In a braking resistor, two upright ceramic elements of 40 mm diameter are held between a lower and an upper support, 4,000 supports a year; M5 rods at x ±35, 100 mm from the wall, squeeze each element onto the lower one with 72 N, and the upper one may reach 250 °C. Each support is riveted (4 mm) to a back plate face 26 mm from the wall, at x ±17 and 14 mm from the supporting face toward the elements, and takes M6 side bolts 98 mm from the wall and 10 mm beyond that face, through cover tabs 141.8 mm apart. The lower one also carries a thermal switch, 32 mm long on two M3 screws 24 mm apart, 147 mm from the wall, where both windings can warm its mount; power leads pass at x ±33, 58 mm from the wall, and cooling air needs a way by.

One shape serves both ends, turned over for the top. The upper one carries an unused switch mount, but there is a single punching program and no left or right to mix up. It is 1 mm aluminium-coated steel, DX51D+AS, punched and folded. Galvanised sheet would do for the lower one, but zinc peels in long service above about 200 °C, and the upper one may reach 250 °C, 50 °C too hot for it. Both ends take the same sheet, so that no zinc-coated bracket can end up at the top. Aluminium guards the punched edges less well than zinc, so they may show a little rust.

A shelf 42 mm deep lies under the 40 mm elements. Its cheeks fold 22 mm away from them and take M6 rivet nuts in 9 mm holes. At 140.1 mm wide, the bracket leaves 0.85 mm a side inside the cover tabs: 0.6 mm for the nut's rim and 0.25 mm of play.

A neck only 50 mm wide runs back to the riveted foot. Its edges are at x ±25, so leads and air pass on both sides. At the front a 34 mm wide finger reaches out to 158 mm from the wall. The switch hangs beneath it, shaded from the windings but warmed through the sheet.

CAD program (build123d, mm):

```python
"""Bracket. A shelf whose cheeks take the side bolts; its neck and riveted foot place it on the back plate.
One shape serves both ends; the lower one carries the thermal switch on its finger."""

from types import SimpleNamespace
from build123d import *

T, BEND_R = 0.8, 1  # the cover's sheet, and the inside radius of bends
CASE_W = 145
SCREW_PITCH = 222
BOLT_Y = -98
INSIDE_W = CASE_W - 2 * T
CLEAR = {3: 3.4, 4: 4.5, 5: 5.5}  # clearance holes, ISO 273
RIVET_HOLE = 4.1
RIVET_NUT = {4: SimpleNamespace(hole=6, head=6.9, rim=0.5, length=10.5, thread=4.5, neck=4.7),
             5: SimpleNamespace(hole=7, head=7.9, rim=0.6, length=12.5, thread=5.5, neck=5.6),
             6: SimpleNamespace(hole=9, head=9.9, rim=0.6, length=14.5, thread=6.5, neck=7.2)}
HAT_D = 26
TUBE_PITCH, TUBE_Y = 70, -100
BRACKET_T, BRACKET_FRONT, BRACKET_REAR, CHEEK_H = 1, -120, -78, 22  # sheet DX51D+AS: the upper end is too hot for zinc
BRACKET_PLAY = 0.25  # a side, for the cover's tabs to pass the rivet nuts
BRACKET_W = INSIDE_W - 2 * (T + RIVET_NUT[6].rim + BRACKET_PLAY)
FOOT_W, FOOT_H = 50, 22
FOOT_RIVETS = [(s * 17, 14) for s in (-1, 1)]  # x, height over the shelf
SHELF = 212  # from the case's middle to each bracket
FINGER_W, FINGER_FRONT = 34, -158
SWITCH_Y = -147
SWITCH_PITCH = 24
SIDES = (-1, 1)
TUBES = [(s * TUBE_PITCH / 2, TUBE_Y) for s in SIDES]
SWITCH_SCREWS = [(s * SWITCH_PITCH / 2, SWITCH_Y) for s in SIDES]


def folded(*corners, radius, t=T):
    """Section of a bent sheet: one face runs through the corners, and the metal lies to its left."""
    with BuildSketch(mode=Mode.PRIVATE) as section:
        with BuildLine():
            FilletPolyline(*corners, radius=radius)
            offset(amount=t, side=Side.LEFT)
        make_face()
    return section.sketch


w, t = BRACKET_W / 2, BRACKET_T
with BuildPart() as bracket:
    with BuildSketch(Plane.XZ.offset(-BRACKET_REAR)):
        add(folded((w, -CHEEK_H), (w, 0), (-w, 0), (-w, -CHEEK_H), radius=BEND_R + t, t=t))
    extrude(amount=BRACKET_REAR - BRACKET_FRONT)
    with BuildSketch(Plane.YZ):
        add(folded((BRACKET_REAR, -t), (-HAT_D, -t), (-HAT_D, FOOT_H), radius=BEND_R + t, t=t))
    extrude(amount=FOOT_W / 2, both=True)
    with Locations((0, FINGER_FRONT)):
        Box(FINGER_W, BRACKET_FRONT - FINGER_FRONT, t, align=(Align.CENTER, Align.MIN, Align.MAX))
    for places, d in (TUBES, CLEAR[5]), (SWITCH_SCREWS, CLEAR[3]):
        with Locations(places):
            Hole(d / 2)
    with Locations(Plane.XZ), Locations(FOOT_RIVETS):
        Hole(RIVET_HOLE / 2)
    with Locations(Plane.YZ), Locations((BOLT_Y, SHELF - SCREW_PITCH)):
        Hole(RIVET_NUT[6].hole / 2)

result = bracket.part
```
